- Drives a rubber track through the lugs on its inside.
- Datum: sprocket axis and track middle. The band's inside runs at 116 mm radius, and 16 lugs pass in a turn.
- Each lug is 13 mm deep. At its root it is 60 mm wide and 27 mm long, at its tip 50 mm wide and 17 mm long. The rubber must not be cut or worn by edges.
- Torque comes from a steel hub, 42 mm across, to which the wheel is welded. A steel drum, 70 mm outside, is welded to its inner side.
- Plain rims that carry the band start 33 mm to each side of the middle.
- Load: 140 N m at peak, which puts 1.3 kN on a single lug, at about 108 mm radius.
- Grit, mud, water.
- 800 a year.

Rubber lasts if the load is spread, so the teeth are 60 mm wide, as wide as the lugs' roots, and their flanks lean to lie flat on them to about a degree. Both corners of each tip have a 4.5 mm radius, so the band bends over them gently. The band also lies across the teeth's ends, and square edges there would dig into the lugs when the track shifts by up to 3 mm toward a rim, so the ends' edges have a 1 mm radius. The web's rim clears the lugs' tips by only 0.5 mm, so its edges are rounded too. They have 0.5 mm, as the teeth's flanks end only 0.9 mm further in, and a 1 mm radius would run past them.

Solid teeth of that width would be heavy. These are hollow, with 3 mm walls, on a 4 mm web in the middle. Investment casting in steel gives such walls and flanks good enough to use as cast, and the wheel can be welded to hub and drum. At 800 a year, milling 16 hollow teeth would take far longer.

Half of 1.3 kN acts about 14 mm out from the web: 9 N m on a tooth's channel, some 15 MPa. The flank itself is stressed more. It hangs from the tip's wall, and the same 650 N acts about 7 mm from there: 4.6 N m on a wall 28 mm wide and 3 mm thick, some 110 MPa without the web's help. Weldable cast steel that yields at 240 MPa bears that twice over. Seven openings lighten the web and leave spokes 16 to 19 mm wide. The bore is 42.3 mm, so the hub slips in before welding. It is machined to that size, as a cast hole can come out 0.3 mm too small.

CAD program (CadQuery, mm):

```python
"""Tooth wheel. Its hollow teeth stand between the track's drive lugs, with flanks that lie flat on them and round tips that carry the band."""

import math
import cadquery as cq

LUG_H = 13
LUG_W = 60
SPROCKET_R = 116
SPROCKET_SPOKES = 7
SPROCKET_TEETH, TOOTH_TIP, TOOTH_ROOT, TOOTH_WALL = 16, 17, 22.6, 3  # the teeth bear on the lugs over their whole width
TOOTH_FOOT, TOOTH_WEB = SPROCKET_R - LUG_H - 2, 4
SPROCKET_HUB_D = 42


def prism(height, *corners):
    """A prism, centred on z = 0, through corners (x, y), rounded where a radius follows."""
    points, ends = [cq.Vector(c[0], c[1]) for c in corners], []
    for k, corner in enumerate(corners):
        p, radius = points[k], corner[2] if len(corner) > 2 else 0
        if not radius:
            ends.append((p, None, p))
            continue
        a, b = (points[k - 1] - p).normalized(), (points[(k + 1) % len(points)] - p).normalized()
        half = math.acos(a.dot(b)) / 2
        middle = p + (a + b).normalized() * (radius / math.sin(half) - radius)
        ends.append((p + a * (radius / math.tan(half)), middle, p + b * (radius / math.tan(half))))
    profile = cq.Workplane("XY", origin=(0, 0, -height / 2)).moveTo(ends[-1][2].x, ends[-1][2].y)
    for start, middle, end in ends:
        profile = profile.lineTo(start.x, start.y)
        if middle is not None:
            profile = profile.threePointArc((middle.x, middle.y), (end.x, end.y))
    return profile.close().extrude(height)


def inset(line, by):
    """An open line moved to its left."""
    points = [cq.Vector(*p) for p in line]
    lefts = [cq.Vector(0, 0, 1).cross(b - a).normalized() for a, b in zip(points, points[1:])]
    return [(p + (a + b) * (by / (1 + a.dot(b)))).toTuple()[:2] for p, a, b in zip(points, lefts[:1] + lefts, lefts + lefts[-1:])]


def around(body, count, start=0):
    """Copies of a body, evenly spaced about the axis."""
    shape = body.val()
    return cq.Workplane("XY").polarArray(0, start, 360, count).eachpoint(lambda loc: shape.moved(loc))


flanks = [(TOOTH_FOOT, -TOOTH_ROOT / 2), (SPROCKET_R, -TOOTH_TIP / 2), (SPROCKET_R, TOOTH_TIP / 2), (TOOTH_FOOT, TOOTH_ROOT / 2)]

# a tooth is a bent strip with an inside radius of 1.5
outer, inner = flanks, inset(flanks, TOOTH_WALL)
tooth = prism(
    LUG_W,
    outer[0], (*outer[1], 1.5 + TOOTH_WALL), (*outer[2], 1.5 + TOOTH_WALL), outer[3],
    inner[3], (*inner[2], 1.5), (*inner[1], 1.5), inner[0],
)
tooth_web = prism(TOOTH_WEB, *inset(flanks, TOOTH_WALL / 2))
window = prism(TOOTH_WEB, (34, -6, 4), (83, -31, 6), (90, 0, 80), (83, 31, 6), (34, 6, 4))

wheel = (
    cq.Workplane("XY", origin=(0, 0, -TOOTH_WEB / 2))
    .circle(TOOTH_FOOT + 1.5)
    .circle(SPROCKET_HUB_D / 2 + 0.15)
    .extrude(TOOTH_WEB)
    .union(around(tooth_web, SPROCKET_TEETH))
    .cut(around(window, SPROCKET_SPOKES, 180 / SPROCKET_TEETH))
    .union(around(tooth, SPROCKET_TEETH))
)


def on_tooth(edge):
    """Whether an edge runs around a tooth, at its web or at its ends."""
    c = edge.Center()
    level = any(abs(abs(c.z) - width / 2) < 0.01 for width in (TOOTH_WEB, LUG_W))
    return level and math.hypot(c.x, c.y) > TOOTH_FOOT + 3


wheel = wheel.edges().filter(on_tooth).fillet(1)  # the band lies across the teeth's ends
wheel = (
    wheel.edges("%CIRCLE")
    .filter(lambda edge: abs(edge.radius() - TOOTH_FOOT - 1.5) < 0.01)
    .fillet(0.5)  # 1 mm would run past the ends of the flanks
)

result = wheel
```
